Ten places on the inner side of a robot hand's digits need a soft gripping face. All should take the same part, so we need 2,000 a year.

Each link has a seat 1.3 mm deep and 8.8 mm long, open at both sides, with a flat floor about 13 mm wide at its narrowest. Measured from the floor's centre, with z toward the fingertip, there is a socket of 3.3 x 1.9 mm, 1 mm deep, at z = 3. The link's face beside the seat is crowned from side to side. Each link is screwed together from two halves, which part along the middle of the seat, and the half that holds a joint's spring must still come off.

A full grip presses each of the fingers' eight pads with 37 N. On the first link of each finger, a loaded cord of 0.6 mm comes past the middle of the pad's lower edge when the fist closes, and it must not rub there. Assemblers must not be able to fit the pad upside down.

One part for ten seats means that the cord's need shapes them all. A V-shaped notch, about 1.7 mm deep, opens the middle of the lower edge. With the knuckle fully bent, the cord reaches 1.3 mm in from the edge at the seat's floor, so the notch clears it there by 0.4 mm. In a notch only 1.1 mm deep, the cord would press about 0.2 mm into the root. A key of 3 x 1.6 mm stands off centre at z = 3, so the pad only fits with its notch toward the knuckle.

The pad is rubber, 13.4 x 8.6 mm, and bonded only to the half without the spring, so that the other still comes off. The grip's 37 N on that area is 0.32 MPa, which is light. At 1.9 mm thick in a 1.3 mm seat, it stands 0.6 mm proud, so objects meet rubber first. Its face is crowned on a 28 mm radius. That is flatter than the link's own curve, so at the sides the pad ends in a step of 0.7 to 1.1 mm, with its edge rounded.

Two curved ribs, 1 mm wide and 0.5 mm high, bite where a smooth pad would slide. The mould parts at the flat back, and needs no slides.

The model, in build123d:

```python
"""Link pad."""

from build123d import *

KEY_W = 3
KEY_L = 4
PAD_W = 13.4
PAD_L = 8.6
PAD_T = 1.9
PAD_CROWN_R = 28
PAD_NOTCH = (4.4, 2.1)  # its root, once rounded, lies 1.7 in from the edge: the cord reaches 1.3
PAD_RIB = [(-6, 2.8), (-4, 2.8), (-2.2, 2.5), (0, 1.6), (2.2, 2.5), (4, 2.8), (6, 2.8)]
PAD_KEY_AT, PAD_KEY_L = 3, 1.6  # the key's place, from the pad's middle toward the fingertip, and its length that way
RIB_W = 1
RIB_H = 0.5


def outline(*corners):
    """A polygon; a third number rounds that corner."""
    with BuildSketch() as sketch:
        Polygon(*[c[:2] for c in corners], align=None)
        for corner in corners:
            if len(corner) > 2:
                fillet(sketch.vertices().sort_by_distance((*corner[:2], 0))[0], corner[2])
    return sketch.sketch


def block(u0, u1, v0, v1, r=0):
    return outline(*[(u, v, r) if r else (u, v) for u, v in ((u0, v0), (u1, v0), (u1, v1), (u0, v1))])


def discs(d, *centres):
    with BuildSketch() as sketch:
        with Locations(*centres):
            Circle(d / 2)
    return sketch.sketch


def wave(points, width):
    """A rib that follows a smooth line."""
    with BuildSketch() as sketch:
        with BuildLine():
            upper = Spline(*[(u, v + width / 2) for u, v in points])
            lower = Spline(*[(u, v - width / 2) for u, v in points])
            Line(upper @ 0, lower @ 0)
            Line(upper @ 1, lower @ 1)
        make_face()
    return sketch.sketch


def along_y(sketch, y0, y1, mode=Mode.ADD):
    """Extrudes a sketch in (x, z)."""
    return extrude(Plane.XZ.offset(-y0) * sketch, y1 - y0, dir=(0, 1, 0), mode=mode)


def along_z(sketch, z0, z1, mode=Mode.ADD):
    return extrude(Plane.XY.offset(z0) * sketch, z1 - z0, dir=(0, 0, 1), mode=mode)


CUT, KEEP = Mode.SUBTRACT, Mode.INTERSECT


def key_outline(z, play=0, length=KEY_L):
    return block(-KEY_W / 2 - play, KEY_W / 2 + play, z - length / 2 - play, z + length / 2 + play)


(wide, deep), edge = PAD_NOTCH, -PAD_L / 2
crown = (0, PAD_T - PAD_CROWN_R)
with BuildPart() as pad:
    along_y(block(-PAD_W / 2, PAD_W / 2, edge, -edge, 0.8), 0, PAD_T + 1)
    along_z(discs(2 * PAD_CROWN_R, crown), -PAD_L, PAD_L, KEEP)
    fillet(pad.faces().sort_by(Axis.Y)[-1].edges(), 0.4)
    for side in (-1, 1):
        along_y(wave([(x, side * z) for x, z in PAD_RIB], RIB_W), 0.5, PAD_T + 1)
    along_z(discs(2 * (PAD_CROWN_R + RIB_H), crown), -PAD_L, PAD_L, KEEP)
    along_y(outline((-wide, edge - deep), (wide, edge - deep), (0, edge + deep, 1)), 0, PAD_T + 1, CUT)  # the loaded cord passes here in a fist
    along_y(key_outline(PAD_KEY_AT, length=PAD_KEY_L), -0.8, 0)

result = pad.part
```
